A slim focus motor has to ride alongside a small broadcast camera, parallel to the lens, and this piece holds it there. The camera offers one M4 thread, 9 mm deep, in a flat side 35.5 mm high, 14.2 mm above its lower edge; the motor's body is 14 mm across, and its axis must lie 10.3 mm above that thread and 8.2 mm out from the camera's side so that its pinion meets the lens gear. The crew slides and turns the motor to set the mesh, then locks it with one key, outdoors and often in a hurry; 30 are needed a year.

There is one thread and two jobs, holding the block to the camera and gripping the motor, so a single M4 screw does both. The block is a slit collar. A 14 mm bore takes the motor, and a 1 mm slit runs from it down through the foot, parallel to the camera's side. The screw crosses the slit 10.3 mm below the bore's axis and draws the outer jaw toward the camera. Loosened a little, it frees the motor while the block stays on. The block can then swing about the screw too, so the crew holds the motor parallel to the lens while the key turns.

The block is 17.4 mm thick, with 1.2 mm of wall between motor and camera and 2.2 mm outside. Above the bore, 3.5 mm of metal acts as the hinge. The screw's head sits in a 7.5 mm counterbore, 4 mm deep. The height of 31.5 mm stays within the camera's side.

I mill it from 6061: profile and bore on end, then the cross hole and the slit. The outer corners are chamfered 2 mm for hands and cables.

CAD program (OpenSCAD, mm):

```openscad
// Clamp block. A slit collar: one screw draws it shut on the lens motor and holds it to the camera's side.

$fn = 96;

CLEAR_M4 = 4.5;
LENS_MOTOR_D = 14;
LENS_MOTOR_OUT = 8.2;
LENS_MOTOR_Z = 6.5;
CLAMP_L = 14;
CLAMP_T = 17.4;
CLAMP_FOOT = -14.5;
CLAMP_TOP = 17;
CLAMP_SCREW_Z = -3.8;
CLAMP_SLIT = 1;
CLAMP_CHAMFER = 2;
CLAMP_SEAT_D = 7.5;
CLAMP_SEAT_DEPTH = 4;
eps = 0.01;

// The clamp block as (out from the camera's side, up); the zero height lies 3.8 mm above the camera's M4 thread.
module clamp_section() {
    polygon([
        [0, CLAMP_FOOT],
        [CLAMP_T - CLAMP_CHAMFER, CLAMP_FOOT],
        [CLAMP_T, CLAMP_FOOT + CLAMP_CHAMFER],
        [CLAMP_T, CLAMP_TOP - CLAMP_CHAMFER],
        [CLAMP_T - CLAMP_CHAMFER, CLAMP_TOP],
        [0, CLAMP_TOP]
    ]);
}

// The screw's clearance hole and the flat seat of its head, down from the outer face.
module clamp_screw_hole() {
    translate([CLAMP_T, CLAMP_SCREW_Z, CLAMP_L / 2])
        rotate([0, -90, 0]) {
            translate([0, 0, -eps])
                cylinder(d = CLEAR_M4, h = CLAMP_T + 0.5);
            translate([0, 0, -eps])
                cylinder(d = CLAMP_SEAT_D, h = CLAMP_SEAT_DEPTH + eps);
        }
}

difference() {
    linear_extrude(CLAMP_L)
        difference() {
            clamp_section();
            translate([LENS_MOTOR_OUT - CLAMP_SLIT / 2, CLAMP_FOOT - eps])
                square([CLAMP_SLIT, LENS_MOTOR_Z - CLAMP_FOOT + eps]);
            translate([LENS_MOTOR_OUT, LENS_MOTOR_Z])
                circle(d = LENS_MOTOR_D);
        }
    clamp_screw_hole();
}
```
